Spray liquid leaves the drone's flow meter and must divide among four pumps. Datum: the centre of the meter's top face, z up.

- Meter: body 28 mm wide in x and 31 mm deep. Its outlet spigot is 11.7 mm across, 8 mm high, with an O-ring of 1.5 mm cord in a 9.55 mm groove. M3 threads at (0, ±11.7).
- Pumps: at x ±35 and ±104, about 100 mm ahead. Their inlets open downward, 4 mm above the datum.
- Hose: 8 x 5 mm, with ear clamps 5 mm wide.

Flow is up to 4.8 L/min in all, on the suction side, so avoid losses and air leaks. The liquid is crop chemicals of every kind. 10,000 a year; we can weld in a 10 mm plug.

Polypropylene stands up to most crop chemicals and welds well, and a moulding gives all the passages at once.

A header lies across the meter, 18 mm up and 102 mm long. One long core forms its bore, about 9.8 mm tapering to 8, and the open end widens to 10 mm for a welded plug. The outside tapers with it to keep the wall near 2.7 mm.

Four spigots point down, like the pump inlets, so each hose makes a plain U. At x ±23 and ±40 they clear the meter's body and leave room for clamps. Each is 6 mm across with a barb, and behind it a 5.5 mm seat for the clamp. The bore narrows to 3.2 mm: 1.2 L/min passes at 2.5 m/s, a velocity head of only 0.03 bar.

A socket of 11.9 mm slips over the meter's spigot and seals on its O-ring. Two ears, 2.3 mm thick at the holes, take the M3 screws.

The part in CadQuery (millimetres):

```python
"""Manifold. The origin lies 330 mm below the centre of the meter's top face, which is at z = 330."""

import math
import cadquery as cq

DRAFT = 1
METER_Z = (296, 330)
HEADER_Z = 348
OUTLETS_X = (40, 23, -23, -40)
METER_HOLES = [(0, 11.7), (0, -11.7)]
FLAT = cq.Plane.named("XY")
MIDDLE = [(0, 0)]


def tan(degrees):
    return math.tan(math.radians(degrees))


def pad(x0, x1, y0, y1, reach, draft=DRAFT):
    """A rectangular pad along y, from the middle to reach, where it is narrowest."""
    width, height, inset = x1 - x0, y1 - y0, abs(reach) * tan(draft)
    return (
        cq.Workplane("ZX", origin=((y0 + y1) / 2, 0, (x0 + x1) / 2))
        .rect(width, height)
        .workplane(offset=reach)
        .rect(width - 2 * inset, height - 2 * inset)
        .loft(ruled=True)
    )


def revolved(*profile, at=MIDDLE, on=FLAT):
    """Revolves a sketch of (radius, height) points about each place."""
    shape = (
        cq.Workplane("XZ")
        .polyline(profile)
        .close()
        .revolve(360, (0, 0, 0), (0, 1, 0))
        .rotate((0, 0, 0), (0, 0, 1), 37)
        .val()
    )
    return cq.Workplane(on).pushPoints(at).eachpoint(lambda loc: shape.moved(loc), True)


def bore(d, z0, z1, at=MIDDLE, draft=0, on=FLAT):
    return revolved((0, z0), (d / 2, z0), (d / 2 - abs(z1 - z0) * tan(draft), z1), (0, z1), at=at, on=on)


def socket(d, mouth, floor, lead=0.5):
    """A bore with a lead-in chamfer, d wide at its floor."""
    r, way = d / 2, math.copysign(lead, floor - mouth)
    return revolved((0, mouth), (r + lead, mouth), (r, mouth + way), (r, floor), (0, floor))


SPIGOT_D, SPIGOT_BORE, BARB_L, CLAMP_L = 6, 3.6, 4.5, 5.5  # for 8 x 5 hose


def spigot(z0, z1, at=MIDDLE):
    """A hose spigot that ends at z1 in a lead-in, with a seat for the clamp behind the barb."""
    r, back = SPIGOT_D / 2, math.copysign(1, z0 - z1)
    return revolved(
        (0, z0),
        (r + 0.3, z0),
        (r + 0.06, z1 + (BARB_L + CLAMP_L) * back),
        (r, z1 + BARB_L * back),
        (r + 0.5, z1 + BARB_L * back),
        (r - 0.3, z1),
        (0, z1),
        at=at,
    )


METER_Y = 15.5
HEADER_X, OUTLET_END = 54, HEADER_Z - 22

header, outlets = cq.Plane.named("YZ", (0, 0, HEADER_Z)), [(x, 0) for x in OUTLETS_X]

manifold = (
    revolved((0, 6 - HEADER_X), (6, 7 - HEADER_X), (6.8, 9 - HEADER_X), (7.6, HEADER_X), (0, HEADER_X), on=header)
    .union(cq.Workplane("XY", origin=(0, 0, METER_Z[1])).circle(17 / 2).extrude(HEADER_Z - 8 - METER_Z[1]))
    .union(revolved((0, HEADER_Z - 8), (8.5, HEADER_Z - 8), (6, HEADER_Z), (0, HEADER_Z)))
    .union(spigot(HEADER_Z, OUTLET_END, outlets))
)
for reach in (METER_Y, -METER_Y):
    manifold = manifold.union(pad(METER_Z[1], METER_Z[1] + 2.5, -4.5, 4.5, reach, draft=0.55))

manifold = (
    manifold.cut(bore(3.4, METER_Z[1], METER_Z[1] + 2.5, METER_HOLES))
    .cut(bore(9.8, HEADER_X, 10 - HEADER_X, draft=0.55, on=header))
    .cut(bore(10, HEADER_X, HEADER_X - 8, on=header))
    .cut(socket(11.9, METER_Z[1], METER_Z[1] + 8.5))
    .cut(bore(7.5, METER_Z[1], HEADER_Z, draft=DRAFT))
    .cut(bore(SPIGOT_BORE, OUTLET_END, HEADER_Z, outlets, 0.55))
)

result = manifold
```
